Wires run through the middle of a robot joint's hollow reducer. A tube must part them from the grease. Heights count from the reducer's case face, positive toward its output.

- It is fixed to the output face at 60: four M4 threads on a 49 mm circle, and a 35 x 2 O-ring in a corner gland round the tube. Under the gland the output's bore, 35.06 mm from 58.5 down to 50, centres the tube. The link beyond has a 60 mm hole.
- The reducer's input shaft, bore 40 mm, spins round it at up to 1,500 rpm.
- A 35 x 47 x 7 lip seal in the housing runs on it from -42 to -49, turning with the joint at up to 150 degrees/s. The tube is pushed in through this seal.
- The housing's bore is 37 mm behind the seal and ends at -72.
- A plastic liner, 29.9 mm outside, is pushed in from the output side. Its barb, 30.6 mm across, snaps behind the tube's far end, and its tip, 4 mm longer, should reach out of the housing.

Two joints use it: 800 a year.

Seal and O-ring set the outside at 35 mm and the liner sets the bore at 30 mm, which leaves a 2.5 mm wall and 2.5 mm of air to the spinning shaft. A lip seal needs a hard, smooth track, so the tube is turned from C45, hardened where the seal runs, and ground.

The tube ends at -71. The liner's tip then comes out about 3 mm beyond the housing. That end is a 20 degree cone, 32 mm growing to 35 mm over 4 mm, which opens the seal's lip as the tube goes in.

At the output a flange of 58 mm, 3 mm thick, passes the link's 60 mm hole and takes the four screws. It also closes the O-ring's gland. The bore's mouth there widens by 1 mm to lead in the liner's barb.

The model, in CadQuery:

```python
"""Main cable tube."""

import math
import cadquery as cq

LEAD_IN = 0.5
CLEAR = 4.5  # ISO 273, medium
CAP_HEAD = 7  # ISO 4762: head
SEAT = 74  # from the case to the motor's flange
END = 60  # height of the face that carries the cable tube
TUBE = (35, 30, 58)  # outside, bore and flange of the cable tube
TUBE_FLANGE = 3
TUBE_SUNK = 3
SEAL_LEAD, SEAL_LEAD_ANGLE = 3, 20  # DIN 3760: a shaft's end is so much smaller, at that angle


def seal_lead(d, start):
    """The cone that opens a seal's lip."""
    step = SEAL_LEAD / 2
    return [(d / 2 - step, start), (d / 2, start + round(step / math.tan(math.radians(SEAL_LEAD_ANGLE)), 1))]


def cable_tube_profile():
    """The mouth in the flange has a lead-in for the liner's barb."""
    outside, bore, flange = (d / 2 for d in TUBE)
    start, top = TUBE_SUNK - SEAT, END + TUBE_FLANGE
    return [(bore, start), *seal_lead(TUBE[0], start), (outside, END), (flange, END), (flange, top), (bore + LEAD_IN, top), (bore, top - 1.5)]


result = (
    cq.Workplane("XZ")
    .polyline(cable_tube_profile())
    .close()
    .revolve(360, (0, 0), (0, 1))
    .faces(">Z")
    .workplane(origin=(0, 0, 0))
    .polarArray((TUBE[2] - CAP_HEAD - 2) / 2, 45, 360, 4)
    .hole(CLEAR, TUBE_FLANGE + 1)
)
```
